After winding, each slot of a motor's stator must be closed so that no wire can move out toward the rotor. Sizes are from the motor's axis.

- The slot opens toward the rotor through a 4 mm mouth. The tooth tips' undersides lie at 40.5 mm radius.
- Insulating paper lines both flanks. Between the papers the slot is 10.7 mm wide at 40.5 mm radius, and 11.5 mm at 42 mm. The wires begin at 42 mm.
- The paper is 126 mm long, and the part must cover the wires over that whole length.
- It is pushed in from one end past finished coils, and varnished in.
- It lies in a field that alternates at up to 250 Hz, so it must not conduct.
- 145 °C in service, 180 °C briefly.
- 48,000 a year.

Metal would heat up in the alternating field and could short the wires, so the wedge is glass-epoxy laminate, G11. It is stiff enough to be pushed 126 mm along a slot.

The section is the same throughout. That allows bevelled strip to be bought in lengths and sawn, with no further work.

It is 1.5 mm thick, which fills the space between tooth tips and wires. The sides lean with the slot's flanks: 10.6 mm wide toward the rotor and 11.4 mm toward the wires. Each side has 0.05 mm of play against the paper, so the strip slides without tearing it.

Because the mouth is only 4 mm wide, the wedge overlaps each tooth tip by 3.3 mm and cannot come out through it. Varnish fills the play. G10, the commoner grade, is usually rated for 130 to 140 °C, which would miss the 145 °C in service by 5 to 15 °C. G11 is usually rated for 155 °C or more, at least 10 °C above it. Its life at 145 °C, after the brief spell at 180 °C, is to be tested.

The model, in build123d:

```python
"""Slot wedge, sawn from bevelled G11 strip. It lies under the tooth tips, between the legs of the liner."""

from math import cos, pi, tan
from build123d import *

STACK_L = 120
SLOTS = 12
TOOTH_W = 10
SLOT_IN = 40.5
LINER_T = 0.3
LINER_CUFF = 3
WEDGE_T = 1.5
WEDGE_PLAY = 0.05


def between_teeth(start, end, inset):
    """The corners of a trapezium along x that stands inset off two parallel-sided teeth."""
    a = pi / SLOTS
    inner, outer = (u * tan(a) - (TOOTH_W / 2 + inset) / cos(a) for u in (start, end))
    return (start, -inner), (end, -outer), (end, outer), (start, inner)


def wedge_section():
    return between_teeth(SLOT_IN, SLOT_IN + WEDGE_T, LINER_T + WEDGE_PLAY)


with BuildPart() as p:
    with BuildSketch():
        Polygon(*wedge_section(), align=None)
    extrude(amount=STACK_L + 2 * LINER_CUFF)

result = p.part
```
